Inside a robot's elbow a small servomotor drives the forearm's roll by a toothed belt. Design its mounting, with a way to tension the belt.

Sizes are in mm from the motor's axis, with y up toward the driven pulley. The motor has a 40 frame, a 30 pilot and two clearance holes for M4 on a 46 circle, at 45° and 225°. The casting offers one machined pad, below the axis: 73 wide, from y = -32.5 to -16, with M4 threads at (±27, -21). A round opening of 54 about the motor's axis cuts into it and lets the motor's pulley through. The housing is closed at the sides and above. The only way to reach the tensioner is an M3 screw that comes up through the floor on the centreline, in line with a plane 2.5 in front of the pad. The motor must move at least 1 either way.

The belt drives with up to 59 N; the motor's mass is 0.7 kg. Make 600 a year.

The pad lies wholly below the motor's axis, so the plate is an upturned T: a foot 66 mm wide for the pad, and a body 44 mm wide that carries the motor. It is laser cut from 5 mm S235.

A pushing screw would have to stand above the motor, where no key reaches. So the plate is pulled instead: an M3 thread runs up into the middle of its lower edge, 10.5 mm deep, and the screw from the floor draws it away from the driven pulley. The plate's thickness puts that thread 2.5 mm from the pad, in line with the screw. About 2 mm of steel is left between the drilled hole and the motor's pilot.

Two slots, 4.5 x 7.5 mm, give 1.5 mm of travel each way. The pilot is milled to 30.04 mm after cutting, and the motor's M4 threads are tapped in the plate. Zinc plated.

CAD program (CadQuery, mm):

```python
"""J4 motor plate."""

import math
import cadquery as cq

SLIP = 0.04
PITCH = 0.5  # M3
TAP_DRILL = 2.5  # M3
CLEAR = 4.5  # M4
DRILL_POINT = 140
MOTOR_CIRCLE, MOTOR_SCREW, MOTOR_SCREWS, MOTOR_PILOT = 46, 4, 2, 30
J4_SLOTS = [(-27, -21), (27, -21)]
PLATE = 5
J4_PLATE_FOOT = -29

right = [(33, J4_PLATE_FOOT), (33, -14), (22, -14), (22, 22)]
outline = right + [(-x, y) for x, y in right[::-1]]

# The motor lies against z = 0
plate = cq.Workplane("XY").polyline(outline).close().extrude(PLATE)
plate = plate.edges("|Z and (not (<Y or >Y))").fillet(3)
plate = plate.edges("|Z and <Y").fillet(6)
plate = plate.edges("|Z and >Y").fillet(4)

# the slots let the plate slide along y to tension the belt
slots = (
    cq.Workplane("XY")
    .pushPoints(J4_SLOTS)
    .rect(CLEAR, CLEAR + 3)
    .extrude(PLATE)
    .edges("|Z")
    .fillet(CLEAR / 2 - 0.01)
)
plate = plate.cut(slots)

# motor pilot and motor screws
plate = (
    plate.faces(">Z")
    .workplane(origin=(0, 0, 0))
    .hole(MOTOR_PILOT + SLIP)
    .faces(">Z")
    .workplane(origin=(0, 0, 0))
    .polarArray(MOTOR_CIRCLE / 2, 45, 360, MOTOR_SCREWS)
    .hole(MOTOR_SCREW)
)

# draw screw
screw, deep = 3, 10.5
drilled = deep + 2 * PITCH
core = TAP_DRILL / 2
tip = drilled + core / math.tan(math.radians(DRILL_POINT / 2))
draw_screw = (
    cq.Workplane("XY", origin=(0, J4_PLATE_FOOT, PLATE / 2))
    .polyline([
        (0, -0.5),
        (screw / 2, -0.5),
        (screw / 2, deep),
        (core, deep),
        (core, drilled),
        (0, tip),
    ])
    .close()
    .revolve(360, (0, 0, 0), (0, 1, 0))
)

result = plate.cut(draw_screw)
```
